- Keeps nine cables, 3.5 to 9 mm across, from hanging under the deck of a machine on castors.
- Datum: the deck's underside, and the machine's centre line along x.
- The cables run along x between y = 82 and 155 and hang down to 42 below the deck. They drop through the deck at x = 165 and spread out again behind x = −120.
- A steel bar under the deck fills y = 60 to 80, 30 deep, from x = −106 to 140.
- The deck has M4 threads at (−35, 168) and (45, 168).
- Load: the cables' own weight. Dry floor, some dust.
- The fitter must be able to add a cable later.
- 150 a year.

Only the cables' weight rests on this piece, so 1.5 mm galvanised sheet is ample and needs no paint after cutting. It is laser-cut and gets three bends.

The section is a J. A 22 mm flange lies against the deck on the outer side and takes two M4 screws. The wall drops 42 mm, to just under the lowest cable, and the floor spans y = 78 to 156.

The other side needs no screws. An 11 mm lip rises to 31 mm below the deck, 1 mm under the steel bar, so the bar closes the trough there. With two screws out, the piece comes down and another cable can be laid in.

It is 130 mm long and holds the bundle near the middle of its run, so the ends stay free to bend toward their holes.

The part in CadQuery (millimetres):

```python
"""Cable trough. Carries the cables under the deck"""

import cadquery as cq

CLEAR = {3: 3.4, 4: 4.5, 5: 5.5, 6: 6.6, 8: 9, 10: 11}  # clearance holes, ISO 273
TROUGH_T, TROUGH_X, TROUGH_Y, TROUGH_DEPTH, TROUGH_LIP, TROUGH_FOOT, TROUGH_SCREWS = 1.5, (-60, 70), (78, 156), 42, 11, 22, [(-35, 168), (45, 168)]

(x0, x1), (y0, y1), t = TROUGH_X, TROUGH_Y, TROUGH_T

trough = (
    cq.Workplane("YZ", origin=(x0, 0, 0))
    .polyline([
        (y1 + TROUGH_FOOT, 0),
        (y1, 0),
        (y1, -TROUGH_DEPTH),
        (y0, -TROUGH_DEPTH),
        (y0, TROUGH_LIP - TROUGH_DEPTH),
        (y0 - t, TROUGH_LIP - TROUGH_DEPTH),
        (y0 - t, -TROUGH_DEPTH - t),
        (y1 + t, -TROUGH_DEPTH - t),
        (y1 + t, -t),
        (y1 + TROUGH_FOOT, -t),
    ])
    .close()
    .extrude(x1 - x0)
)

# bends: inside radius t, outside radius 2 t
for y, z, radius in [
    (y1 + t, -t, t),
    (y1, 0, 2 * t),
    (y1, -TROUGH_DEPTH, t),
    (y1 + t, -TROUGH_DEPTH - t, 2 * t),
    (y0, -TROUGH_DEPTH, t),
    (y0 - t, -TROUGH_DEPTH - t, 2 * t),
]:
    corner = cq.selectors.NearestToPointSelector(((x0 + x1) / 2, y, z))
    trough = trough.edges("|X").edges(corner).fillet(radius)

result = (
    trough.faces(">Z")
    .workplane(origin=(0, 0, 0))
    .pushPoints(TROUGH_SCREWS)
    .hole(CLEAR[4], t)
)
```
